- Job: a dark, glossy window on the chest of a toy robot. A small lamp flashes behind it.
- Datum: the flat seat inside the chest; distances run outward from it.
- The seat surrounds a 16.2 mm round hole and is 20.6 mm across. The chest's outer face lies at 3.4 mm. Over it lies a trim plate with a 17 mm hole, whose face is at 4.9 mm.
- The lens goes in from inside and should stand out as a rounded button, at most 9 mm from the datum.
- Lamp: 3 mm LED, 5.2 mm long, with a 3.8 mm rim 1 mm thick at its back. It must sit on the axis, with its leads free to leave backward.
- Behind the seat there are 7 mm to the gearbox.
- Load: a child's thumb, about 50 N inward.
- Indoor use; 100,000 a year.

The lens must pass light, look black when off and take knocks, so it is smoked polycarbonate, moulded in polished halves.

A 16 mm body fills the hole with 0.1 mm all round. A flange 19.2 mm across and 1.3 mm thick bears on the seat, so the lens can't be pulled out forward. Pushed inward, only the bond under the flange holds it: 50 N on about 83 mm² is 0.6 MPa, which a glued ring should carry.

The side runs out to 3.8 mm and the dome crowns at 7 mm, about 2 mm proud of the trim. The wall is about 1.3 mm, and the lamp's tube is kept thin where it stands on the dome, so that the glossy face should cool without a sink mark. The tube is 4.2 mm across at its mouth and about 0.65 mm thick at its root, half the wall; at 5.3 mm across, its root would be 1.2 mm thick, over 90% of the wall. The bore is 4.9 mm deep, which leaves 1.3 mm of dome over it; at 4.5 mm deep it would leave a lump of 1.7 mm.

A tube inside the dome holds the lamp in a 3.05 mm bore, flared at its mouth. The lamp's rim stops against that mouth, which sets its depth without another piece. Everything inside draws backward and everything outside forward, so the mould has no slides.

CAD program (CadQuery, mm):

```python
"""Chest lens. A dome on a flange, with the socket of the chest lamp inside; its axis is z, its flange's face at z = 0."""

import math
import cadquery as cq

DRAFT = 1.0
LENS_D = 16
LENS_SEAT_Y = -19.6
LENS_RIM_Y = -23.4
LENS_CROWN = 3.2
CHEST_LAMP_Y = -19.4


def slope(degrees):
    return math.tan(math.radians(degrees))


def dome_middle(top, x, z):
    """The middle of the arc that leaves the axis level at height top and ends at (x, z)."""
    half_angle = math.atan2(top - z, x)
    radius = x / math.sin(2 * half_angle)
    return radius * math.sin(half_angle), top - radius * (1 - math.cos(half_angle))


def spindle(profile):
    """A profile of (radius, height) revolved about z."""
    return cq.Workplane("XZ").polyline(profile).close().revolve(360, (0, 0, 0), (0, 1, 0))


rim, r, wall = LENS_SEAT_Y - LENS_RIM_Y, LENS_D / 2, 1.3
crown = rim + LENS_CROWN
lens = (
    cq.Workplane("XZ")
    .moveTo(r - wall - 0.1, rim - 0.7)
    .lineTo(r - wall, -wall)
    .lineTo(r + 1.6, -wall)
    .lineTo(r + 1.6, 0)
    .lineTo(r, 0)
    .lineTo(r - 0.1, rim)
    .threePointArc(dome_middle(crown, r - 0.1, rim), (0, crown))
    .lineTo(0, crown - wall)
    .threePointArc(dome_middle(crown - wall, r - wall - 0.1, rim - 0.7), (r - wall - 0.1, rim - 0.7))
    .close()
    .revolve(360, (0, 0, 0), (0, 1, 0))
)

mouth = LENS_SEAT_Y - CHEST_LAMP_Y + 1
# Against sink marks on the dome, the tube's root is half the wall, and the bore runs on until only the wall is left over it
root = crown - wall + 0.2
tube = spindle([(0, mouth), (4.2 / 2, mouth), (4.2 / 2 + (root - mouth) * slope(DRAFT), root), (0, root)])
bore = spindle(
    [
        (0, mouth),
        (3.05 / 2 + 0.2, mouth),
        (3.05 / 2, mouth + 0.2),
        (3.05 / 2, mouth + 4.9),
        (0, mouth + 4.9),
    ]
)

result = lens.union(tube).cut(bore)
```
